- One sheet of a servo motor's rotor core. The core is 51.8 mm long, carries the magnets and passes their flux; sheets are bonded to each other and to the shaft.
- Shaft seat 33.95 mm, with a keyway 5 wide whose floor lies 15.2 from the axis. Peak torque 23 N m.
- Ten magnets in each of two equal rows, end to end. Each has an inner radius of 30.5, spans 33.5° and is 1.8 thick at its edges. The rows must stand 3° apart to cancel cogging.
- Magnets are placed by hand or machine and must find their angle without a jig.
- 20,000 motors a year.

Thin silicon steel keeps down the losses that the passing stator teeth cause. At 0.35 mm, 148 sheets make up the 51.8 mm core: nearly three million sheets a year, so everything has to come from one press stroke.

Ten small ribs on the 61 mm rim locate the magnets. The gap between neighbours is 2.5°, or 1.33 mm; a rib of 1.1 fits with about 0.1 to spare on each side. It stands 0.6 high, well below the magnet's 1.8 mm edge.

The ribs are set 1.5° off the key tab. Half the sheets are turned over, which puts the second row 3° from the first with the same die.

The tab is 4.9 wide and reaches 1.6 into the 34 mm bore. Its flank bears on the keyway over 1.4 mm, as the shaft is round. Even without the bond, 23 N m presses on the stack's tabs with only about 20 MPa. Bore and rim are cut together so that they run true.

The part in CadQuery (millimetres):

```python
"""Rotor lamination. Ribs between the magnets stand half the skew off the key tab: turned over, the same sheet serves the second row."""

import cadquery as cq

CORE_SEAT_D = 34
CORE_KEYWAY = (5, 2)
KEY_ANGLE = 270
SHEET = 0.35
POLES, SKEW, ROTOR_R = 10, 3, 30.5
LOCATOR_W, LOCATOR_H = 1.1, 0.6

locators = (
    cq.Workplane("XY")
    .polarArray(ROTOR_R, KEY_ANGLE + SKEW / 2, 360, POLES)
    .rect(2 * LOCATOR_H, LOCATOR_W)
    .extrude(SHEET)
)
key = (
    cq.Workplane("XY")
    .polarArray(CORE_SEAT_D / 2, KEY_ANGLE, 360, 1)
    .rect(2 * CORE_KEYWAY[1] - 0.8, CORE_KEYWAY[0] - 0.1)
    .extrude(SHEET)
)

result = (
    cq.Workplane("XY")
    .circle(ROTOR_R)
    .circle(CORE_SEAT_D / 2)
    .extrude(SHEET)
    .union(locators)
    .union(key)
)
```
